A boxing robot's left upper arm needs a smooth cover in two halves. This is the front one. Datum: shoulder roll axis, running fore and aft; heights along the arm.

- The halves part in a plane 26 mm in front of the arm's middle.
- The arm's frame has M3 threads facing forward: one at 40 mm in front and 52 mm down, one at 36 mm in front and 138 mm down.
- The rear half has two posts 27 mm to each side, 54 mm down, for 2.9 mm tapping screws from the front.
- The shoulder's arm lies between 15 and 29 mm in front of the middle and swings 140° past the cover.
- A saddle of 46.5 mm radius turns round the top.
- It takes knocks from sparring. 50 a year, no moulds.

I print it in nylon powder, which is tough and needs no mould, and paint it black. It is a tray 195 mm tall, up to 34 mm deep, with a 2 mm wall. At the top its half width is 42.4 mm at the parting plane, which leaves 4.1 mm inside the saddle.

Two 11 mm bosses reach in to the frame's threads. Each ends in a 3 mm web under a 6.5 mm counterbore, so the screw clamps solid nylon against metal and the thin wall isn't pulled in. Two more bosses at the sides meet the rear half's posts in the same way.

The shoulder's arm reaches 3 mm past the parting plane. The edge is therefore notched 4.5 mm deep along its swing, for 1.5 mm of clearance. Two 5 mm holes go through the front.

CAD program (build123d, mm):

```python
"""Left sleeve front."""

import math
from bisect import bisect
from functools import cache
from itertools import accumulate
from types import SimpleNamespace as Sizes
from build123d import *

RANGES = {"waist": (-90, 90), "hip roll": (-30, 30), "hip yaw": (-30, 30), "hip pitch": (-45, 100), "knee": (-2, 130),
          "ankle pitch": (-58, 42), "ankle roll": (-20, 20),
          "shoulder pitch": (-60, 170), "shoulder roll": (-10, 130), "arm yaw": (-90, 90), "elbow": (0, 130)}
SLIP = 0.02
CLEARANCE = {2: 2.4, 2.5: 2.9, 3: 3.4, 4: 4.5, 5: 5.5, 6: 6.6}
COUNTERBORE = {3: 6.5, 4: 8, 5: 9.5}
XT30 = Sizes(socket="Socket", plug="Plug", body=(13, 14.4, 5.6), nose=(7, 12.4, 4), grip=4, cups=(6, 11.4, 3), hood=(12, 17, 8), tee=7.6, port=6.2, latch=(5, 1.2, 3),
             pins=((10.8, -4.4, 1.9), (10.8, 0.6, 1.9), (10.8, 4.4, 0.8), (8.8, 4.4, 0.8), (3.1, -7, 1), (3.1, 7, 1)))  # XT30 2+2: poles 5 apart, the CAN pair beside them, two anchor legs
SMALL = Sizes(
    name="Small", d=57, room=48, hollow=27, housing=-44, back=-46, end=-57,
    pilot=40, pilot_h=1.5, lip=37, case_screw=3, case_circle=49, case_count=4, case_tap=8, dowel_circle=49, dowel_angles=(180,), dowel_z=(2.8, -7.2),
    bearing=(25, 41, 8), bearing_z=-2, clamp_circle=48, clamp_angles=(0, 120, 240),
    flange=30, rise=7, spigot=10, spigot_h=2, out_screw=4, out_circle=20, out_angles=(60, 180, 300), out_web=4, out_tap=7.2,
    pin=4, pin_circle=18, pin_h=3, carrier=(29, 1.5), carrier_circle=0, carrier_angles=(0,), carrier_seat=0.5, stub=(8, -4.5), recess=(10, -4),
    module=0.6, ring_teeth=60, suns=(12, 12), ring=42, ring_fit=-SLIP, ring_z=(-10, -25.5), stage2=(-12.2, -19.2), stage1=(-21.3, -25.5), shank=4, shank_z=-31,
    stator=(20, 41), stack=(-31.3, -41), coil=1.5, slots=12, magnets=(42, 47), magnets_z=(-27.5, -41),
    bell=(-26, -29), nose_z=-26, rotor_bearing=(6, 17, 9), rotor_bearing_z=-31, rotor_span=9, tail=-43.5, target=(4, 4), target_z=-44.8,
    cover_circle=52.5, cover_angles=(60, 180, 300), seat=(36, 48), lead_hole=15.5, lead_angles=(150, 180, 210), lead_d=1.2,
    board=47, board_z=-47, board_circle=41, board_angles=(90, 270), cap=57, cap_wall=1.5, cap_edge=1.5, cap_seat=-54.3,
    link=XT30, latch=21.5, ratio=36, rated=15, peak=40, speed=660)
SIDE_X = 100
SIDE_T = 6
WALL = 2  # of the printed covers
ARM_PLATE_T = 6
BARREL_END = -15
SHOULDER_ROLL_FACE = -23
ARM_EAR = 10
ARM_Y = 36
SLEEVE_ROWS = [(-151, 34, 38, 2.4), (-138, 37, 42, 2.7), (-100, 38, 43, 2.7), (-66, 39, 44, 2.7), (-42, 40, 49, 2.7), (-20, 43, 57, 2.8), (-6, 44, 60, 2.8), (44, 44, 60, 2.8)]
SLEEVE_SEAM, SLEEVE_BOLTS, SLEEVE_TIES = -26, (-52, -138), [(-27, -54), (27, -54)]
SLEEVE_HOLE, SLEEVE_HOLES, SLEEVE_SIDE_HOLE = 5, [(32, 5), (32, -18)], -111  # in the front and the outer side


def polar(r, angle):
    return r * math.cos(math.radians(angle)), r * math.sin(math.radians(angle))


def facing(origin, z_dir, x_dir):
    return Plane(origin=origin, x_dir=x_dir, z_dir=z_dir).location


def outline(*corners):
    """A face inside a taut band laid anticlockwise round circles (x, y, r): r < 0 is a hollow, no r a sharp corner."""
    rounds = [(Vector(c[0], c[1]), c[2] if len(c) > 2 else 0) for c in corners]
    runs = []
    for (a, ra), (b, rb) in zip(rounds, rounds[1:] + rounds[:1]):
        way = (b - a).normalized().rotate(Axis.Z, math.degrees(math.asin((ra - rb) / (b - a).length)))
        out = Vector(way.Y, -way.X)
        runs.append((a + out * ra, b + out * rb, way))
    edges = []
    for (start, end, way), (onward, _, _) in zip(runs, runs[1:] + runs[:1]):
        edges.append(Edge.make_line(start, end))
        if (onward - end).length > 1e-6:
            edges.append(Edge.make_tangent_arc(end, way, onward))
    return Face(Wire(edges))


def half_section(*corners):
    """The face in XZ that a turned piece is revolved from: corners (diameter, z), with a third value where one is chamfered."""
    spots, points = [Vector(c[0] / 2, 0, c[1]) for c in corners], []
    for k, (corner, spot) in enumerate(zip(corners, spots)):
        beside = (spots[k - 1], spots[(k + 1) % len(spots)])
        points += [spot + (other - spot).normalized() * corner[2] for other in beside] if len(corner) > 2 else [spot]
    return Face(Wire.make_polygon(points))


def prism(face, axis, start, end, mode=Mode.ADD):
    """Extrudes a face between two values on an axis. The face is drawn in (y, z) for X, (x, z) for Y and (x, y) for Z."""
    plane, way = {"X": (Plane.YZ, Vector(1, 0, 0)), "Y": (Plane.XZ, Vector(0, 1, 0)), "Z": (Plane.XY, Vector(0, 0, 1))}[axis]
    extrude(face.moved(Location(way * min(start, end)) * plane.location), abs(end - start), dir=way, mode=mode)


def disc(d, x=0.0, y=0.0):
    return Face(Wire.make_circle(d / 2)).moved(Pos(x, y))


def bore(places, *steps):
    """Cuts a stepped hole at each place: (diameter, depth) from the mouth inward."""
    cutter = Solid.revolve(half_section((0, -steps[0][1]), *((d, -z) for d, z in steps), *([(0, -steps[-1][1])] if steps[-1][0] else [])), 360, Axis.Z)
    with Locations(*places):
        add(cutter, mode=Mode.SUBTRACT)


def plain_holes(places, d, depth, lead=0.0):
    bore(places, *([(d + 2 * lead, 0), (d, lead)] if lead else [(d, 0)]), (d, depth))


def counterbored_holes(seats, m, web, above):
    """From the seats of the screws' heads: a web under them, a counterbore above."""
    bore(seats, (COUNTERBORE[m], -above), (COUNTERBORE[m], 0), (CLEARANCE[m], 0), (CLEARANCE[m], web))


def loft_section(x, y0, y1, z0, z1, n, mid):
    """The outline across X at x: y0 to y1 wide at height mid, z0 to z1 high. n: 2 an ellipse, 3 full, 6 nearly square."""
    y, half, edges = (y0 + y1) / 2, (y1 - y0) / 2, []
    for high in (z1 - mid, z0 - mid):
        turns = [k * math.pi / 400 for k in range(401)]
        rise = [abs(math.sin(t)) ** (2 / n) if 0 < k < 400 else 0 for k, t in enumerate(turns)]
        fine = [Vector(x, y + half * math.copysign(abs(math.cos(t)) ** (2 / n), math.cos(t)), mid + high * r) for t, r in zip(turns, rise)]
        run = [0, *accumulate((b - a).length for a, b in zip(fine, fine[1:]))]
        spots = [(bisect(run, s := run[-1] * k / 12) - 1, s) for k in range(1, 12)]
        points = [fine[0], *(fine[i] + (fine[i + 1] - fine[i]) * ((s - run[i]) / (run[i + 1] - run[i])) for i, s in spots), fine[-1]]
        ways = [Vector(0, 0, way * high).normalized() * (run[-1] / 12) for way in (1, -1)]
        edges.append(Edge.make_spline(points, ways, parameters=list(range(13)), scale=False))
    return Wire(edges)


def closing_rows(row, depth, how):
    """Rows that close an end over depth: a "dome", or a "cushion", which stays fuller along Z."""
    x, y0, y1, z0, z1, n, mid = row
    y, rows = (y0 + y1) / 2, []
    for f in (0.06, 0.12, 0.2, 0.3, 0.4, 0.5, 0.6, 0.7, 0.8, 0.87, 0.93, 0.97, 0.99, 1):
        fz = f ** 0.55 if how == "cushion" else f
        rows.append((x + depth * (1 - math.sqrt(1 - f * f)), y + (y0 - y) * f, y + (y1 - y) * f, mid + (z0 - mid) * fz, mid + (z1 - mid) * fz, n, mid))
    return rows


def evened(rows):
    """Rows at even steps, on curves that pass through the given ones and never overshoot them."""
    steps = [math.hypot(b[0] - a[0], max(abs(v - u) for u, v in zip(a[1:5], b[1:5]))) for a, b in zip(rows, rows[1:])]
    rates = [[(v - u) / h for u, v in zip(a, b)] for a, b, h in zip(rows, rows[1:], steps)]
    slopes = [rates[0], *([2 * p * q / (p + q) if p * q > 0 else 0 for p, q in zip(a, b)] for a, b in zip(rates, rates[1:])), rates[-1]]
    out, count = [], min(max(round(sum(steps) / 13), 12), 30)
    for i in range(count):
        s, k = i * sum(steps) / (count - 1), 0
        while k < len(steps) - 1 and s > steps[k]:
            s, k = s - steps[k], k + 1
        t, h = s / steps[k], steps[k]
        out.append([(1 + 2 * t) * (1 - t) ** 2 * a + t * (1 - t) ** 2 * h * p + t * t * (3 - 2 * t) * b + t * t * (t - 1) * h * q
                    for a, b, p, q in zip(rows[k], rows[k + 1], slopes[k], slopes[k + 1])])
    return out


UPRIGHT = Plane(origin=(0, 0, 0), x_dir=(0, 0, 1), z_dir=(0, 1, 0))  # rows run up z; their y is x and their z is y


def lofted(rows, wall=0.0, start=None, end=None, past=1.0, at=UPRIGHT):
    """A smooth solid through rows (x, y0, y1, z0, z1, n, mid); start and end (depth, how) close it. With wall: the room inside it."""
    rows = sorted((*r[:6], r[6] if len(r) > 6 else (r[3] + r[4]) / 2) for r in rows)
    if wall:
        near = [(rows[max(k - 1, 0)], rows[min(k + 1, len(rows) - 1)]) for k in range(len(rows))]
        rows = [(r[0], *(r[i] + wall * math.hypot(1, (b[i] - a[i]) / (b[0] - a[0])) * (1 if i % 2 else -1) for i in range(1, 5)), *r[5:]) for r, (a, b) in zip(rows, near)]
    for way, how in ((1, start), (-1, end)):
        first, rest = (rows[0], rows[1:]) if way > 0 else (rows[-1], rows[-2::-1])
        first = (first[0] + way * (wall if how else -past * bool(wall)), *first[1:])
        rows = ((closing_rows(first, way * (how[0] - wall), how[1]) if how else [first]) + rest)[::way]
    return Solid.make_loft([at * loft_section(*r) for r in evened(rows)])


SIDE_OUT = SIDE_X + SIDE_T


def side_bolts(spots, x=SIDE_OUT, side=1):
    return [facing((side * x, y, z), (side, 0, 0), (0, 1, 0)) for y, z in spots]


ARM_FRONT = SHOULDER_ROLL_FACE - SMALL.rise - ARM_EAR


def sleeve_bolts(above=0):
    return [facing((0, y - above, z), (0, -1, 0), (1, 0, 0)) for y, z in zip((ARM_FRONT, -ARM_Y), SLEEVE_BOLTS)]


def sleeve_ties(y):
    return [facing((x, y, z), (0, -1, 0), (1, 0, 0)) for x, z in SLEEVE_TIES]


@cache
def sleeve_body(wall=0.0):
    return lofted([(z, -x, x, -y, y, n) for z, x, y, n in SLEEVE_ROWS], wall, end=(SLEEVE_ROWS[-1][1], "cushion"))


@cache
def sleeve():
    """The upper arm's cover before it is parted, with the slot in which the shoulder bracket swings."""
    with BuildPart() as cover:
        with BuildPart(mode=Mode.PRIVATE) as bosses:
            for seat in sleeve_bolts():
                prism(disc(11, 0, seat.position.Z), "Y", -80, seat.position.Y)
            for x, z in SLEEVE_TIES:
                prism(outline((x, z, 5), (2 * x, z, 5)), "Y", -80, SLEEVE_SEAM + 14)
        add(sleeve_body().cut(sleeve_body(WALL).cut(bosses.part)))
        low, high = RANGES["shoulder roll"]
        slot = outline((0, 0), *(polar(90, 180 - a) for a in (high + 46, 100, 30, low - 37)))
        prism(slot, "Y", SHOULDER_ROLL_FACE - ARM_PLATE_T - 1.5, BARREL_END + 1.5, Mode.SUBTRACT)
        counterbored_holes(sleeve_bolts(3), 3, 3, 30)
        plain_holes([facing((x, -60, z), (0, -1, 0), (1, 0, 0)) for x, z in SLEEVE_HOLES], SLEEVE_HOLE, 24)
        plain_holes(side_bolts([(0, SLEEVE_SIDE_HOLE)], 45), SLEEVE_HOLE, 15)
    return cover.part


with BuildPart() as cover:
    add(sleeve())
    split(bisect_by=Plane.XZ.offset(-SLEEVE_SEAM), keep=Keep.TOP)
    counterbored_holes(sleeve_ties(SLEEVE_SEAM - 3), 3, 3, 30)

result = cover.part
```
